- Carries two small fan motors above one side of a racing robot; two a year.
- Datum: the rail's middle. It rests on two M3 posts, 5.5 mm across flats, at 14 mm either way.
- Motors stand on top at 25 mm either way. Each has an 11.5 mm base, 3 mm thick, with four M1.6 through-threads on an 8.5 mm circle at 45°. Windings lie 0.8 mm above the base. The shaft's end and clip need a free 3 mm hole below.
- Each fan presses down with 0.35 N, at 45,000 rpm.
- Air is drawn up from below to 43 mm propellers, so the rail should block little of it.
- Keep it light: it sits high on the robot.

A narrow flat strip blocks the least air. Ten millimetres is just enough for the motor's screw pattern, leaving 1.1 mm of laminate outside the 1.8 mm holes. The length of 63 mm ends 2.6 mm beyond the last ones.

The thickness follows from the screws. With M1.6 × 4, a 1.2 mm rail leaves 2.8 mm of screw in the 3 mm base, so the tips stay clear of the windings.

Bending is small: 0.35 N × 11 mm = 3.9 N mm, or 2.4 MPa across a post hole. Stiffness against vibration matters more, which is why I take glass laminate, FR4, and not a soft plastic. The fans' balance at speed still has to be tested.

Bare laminate can be drilled and routed like a circuit board, and a black mask finishes it. Three spare 2 mm holes lie between the posts.

The part in OpenSCAD (millimetres):

```openscad
// Fan rail.

$fn = 96;

M3_HOLE = 3.2;
M1_6_HOLE = 1.8;
FAN_X = 25;
POST_X = 14;
RAIL_L = 63;
RAIL_W = 10;
RAIL_T = 1.2;
RAIL_CORNER = 2;
RAIL_SPARE_HOLE = 2;
RAIL_CLIP_HOLE = 3;
FAN_BOLT_CIRCLE = 8.5;

// Evenly spaced places about zero.
function row(count, pitch) = [for (k = [0 : count - 1]) (k - (count - 1) / 2) * pitch];

function polar(r, degrees) = [r * cos(degrees), r * sin(degrees)];

FAN_BOLTS = [for (k = [0 : 3]) polar(FAN_BOLT_CIRCLE / 2, 45 + 90 * k)];
// [diameter, places]
RAIL_HOLES = [
    [M1_6_HOLE, [for (x = [-FAN_X, FAN_X], bolt = FAN_BOLTS) [x + bolt[0], bolt[1]]]],
    [RAIL_SPARE_HOLE, [for (x = row(3, POST_X / 2)) [x, 0]]],
    [RAIL_CLIP_HOLE, [[-FAN_X, 0], [FAN_X, 0]]],
    [M3_HOLE, [[-POST_X, 0], [POST_X, 0]]],
];

module rail() {
    linear_extrude(height = RAIL_T)
        difference() {
            offset(r = RAIL_CORNER)
                square([RAIL_L - 2 * RAIL_CORNER, RAIL_W - 2 * RAIL_CORNER], center = true);
            for (hole = RAIL_HOLES, place = hole[1])
                translate(place)
                    circle(d = hole[0]);
        }
}

rail();
```
